A robot thumb ends in this part, which carries a rubber pad and a pressure sensor and takes up to 22 N in a pinch. With the tip joint's axis as datum, z toward the end and y toward the thumb's back, it hangs on a 3 mm axle in a fork 13 mm wide inside. Two links, 1.2 mm thick, bend it through a 2 mm pin at y 1.8, z −5.0, one on each side; another 2 mm pin crosses at y 8, z 2.6. The sensor film measures 5 × 10 × 0.3 mm and faces the fingers; its 1.5 mm wide tail leaves into the thumb in front of the joint, at y −5.7, z 2.8. The tip may reach 28 mm past the joint and be 20 mm wide. It works indoors, and 500 are needed a year.

The sensor needs firm metal behind it, or the pad's give would blur its reading. So the tip is a stiff core with the rubber in front, milled from 7075-T6 and anodised.

Its outside is a rounded body about 17 mm wide that ends 24.3 mm past the joint. From 4.8 mm up I cut away the front for the pad and leave a metal back. Out of that back stands a block 8 mm wide, its face leaning 14°, and the 5 mm film lies flat on it.

At the joint the hub is 10.2 mm wide. That leaves 1.4 mm on each side in the fork, enough for a 1.2 mm link with 0.1 mm either side. The axle's seat is reamed to 4 mm for pressed bronze bushes, with lead-ins at both ends. The sensor's tail runs down under the pad and leaves by the front end of a 3 mm hole, so it never crosses the pinching face. That hole is drilled from a notch in the back.

The model, in CadQuery:

```python
"""Thumb tip."""

import math
import cadquery as cq

PIN_D = 2
BUSH_D = 4
LEAD_IN = 0.3
FILM = (5, 0.3, 10)               # pressure sensor
WHEEL_PIN_R = 5.3
THUMB_HUB = 10.2
THUMB_TAIL = -70
THUMB_ROWS = [(0, 8.2, -4.6, 10.2), (7, 8.6, -5.8, 10.6), (13, 8.2, -4.6, 10.7), (18, 7, -2, 10.7), (21.5, 5.1, 1.4, 10.6), (23.4, 3, 4.8, 10.3), (24.3, 0.8, 8, 9.4)]
PAD_SEAT_Z, GUIDE_PIN = 4.8, (8, 2.6)
THUMB_FILM, THUMB_PEG_TILT, THUMB_PEG_W = (-1, 6), 14, 8


def polar(r, angle, about=(0, 0)):
    return about[0] + r * math.cos(math.radians(angle)), about[1] + r * math.sin(math.radians(angle))


THUMB_TAIL_PIN = polar(WHEEL_PIN_R, THUMB_TAIL)


def belt(*circles):
    """A belt in (y, z) laid anticlockwise round circles (u, v, radius); a radius of 0 is a corner."""
    runs = []
    for (u, v, r), (u2, v2, r2) in zip(circles, circles[1:] + circles[:1]):
        way = math.degrees(math.atan2(v2 - v, u2 - u) - math.acos((r - r2) / math.hypot(u2 - u, v2 - v)))
        runs.append((way, polar(r, way, (u, v)), polar(r2, way, (u2, v2))))
    sketch = cq.Workplane("YZ").moveTo(*runs[-1][2])
    for (u, v, r), (came, _, _), (goes, end, ahead) in zip(circles, runs[-1:] + runs[:-1], runs):
        if r:
            sketch = sketch.threePointArc(polar(r, came + (goes - came) % 360 / 2, (u, v)), end)
        sketch = sketch.lineTo(*ahead)
    return sketch.close()


def oval_point(full, angle):
    """A point of a superellipse: 2 is an ellipse, 5 nearly square."""
    c, s = polar(1, angle)
    return polar((abs(c) ** full + abs(s) ** full) ** (-1 / full), angle)


def limb(rows, full):
    """A smooth solid along z through rows (z, half width, front, back); full is (front, back)."""
    unit = [oval_point(full[angle % 360 < 180], angle % 360) for angle in range(90, 450, 15)]
    sections = []
    for z, half, front, back in rows:
        points = [cq.Vector(u * half, (front + back) / 2 + v * (back - front) / 2, z) for u, v in unit]
        spline = cq.Edge.makeSpline(points, periodic=True, parameters=list(range(25)))
        sections.append(cq.Wire.assembleEdges([spline]))
    return cq.Workplane(obj=cq.Solid.makeLoft(sections))


thumb_body = limb(THUMB_ROWS, (2.3, 2.8))

pad_seat = (
    cq.Workplane("YZ")
    .polyline([(-10, PAD_SEAT_Z), (6.4, PAD_SEAT_Z), (7.2, 15), (9.6, 26), (-10, 26)])
    .close()
    .extrude(15, both=True)
    .edges(cq.selectors.NearestToPointSelector((0, 6.4, PAD_SEAT_Z)))
    .fillet(2.5)
    .edges(cq.selectors.NearestToPointSelector((0, 7.2, 15)))
    .fillet(20)
)

hub_room = belt((-12, -2, 0), (12, -2, 0), (12, 0.2, 0), (5.2, 1.2, 0), (0, 0, 4.5), (-12, 3.6, 0)).extrude(15, both=True)

foot, top = (polar(along, 90 - THUMB_PEG_TILT, THUMB_FILM) for along in (-2.5, FILM[2] + 1))
thumb_peg = (
    cq.Workplane("YZ")
    .polyline([foot, (8, foot[1]), (8, top[1]), top])
    .close()
    .extrude(THUMB_PEG_W / 2, both=True)
    .edges(cq.selectors.NearestToPointSelector((0, *top)))
    .fillet(0.8)
)

# reamed holes across the hub, with a lead-in at each end from which something is pressed in
hub = (
    belt((0, 0, 4.2), (*THUMB_TAIL_PIN, 2.1), (8, 2, 0), (4, PAD_SEAT_Z - 0.1, 0), (-4, PAD_SEAT_Z - 0.1, 0))
    .pushPoints([(0, 0)])
    .circle(BUSH_D / 2)
    .pushPoints([THUMB_TAIL_PIN])
    .circle(PIN_D / 2)
    .extrude(THUMB_HUB / 2, both=True)
    .edges(cq.selectors.RadiusNthSelector(1))
    .chamfer(LEAD_IN)
    .faces("<X")
    .edges(cq.selectors.RadiusNthSelector(0))
    .chamfer(LEAD_IN)
)

notch = (
    cq.Workplane("XZ", origin=(0, 12, (PAD_SEAT_Z + 1 - 3) / 2))
    .rect(3.2, PAD_SEAT_Z + 1 + 3)
    .extrude(12 - 5.5)
    .edges("|Y")
    .fillet(1.55)
)

# drilled through from the notch; the flex tail leaves by its front end
flex_hole = cq.Workplane("XZ", origin=(0, 6, PAD_SEAT_Z - 0.6)).circle(3 / 2).extrude(16)

guide_pin_hole = cq.Workplane("YZ").moveTo(*GUIDE_PIN).circle(PIN_D / 2).extrude(30, both=True)

result = (
    thumb_body
    .cut(pad_seat)
    .cut(hub_room)
    .union(thumb_peg)
    .union(hub)
    .cut(notch)
    .cut(flex_hole)
    .cut(guide_pin_hole)
)
```
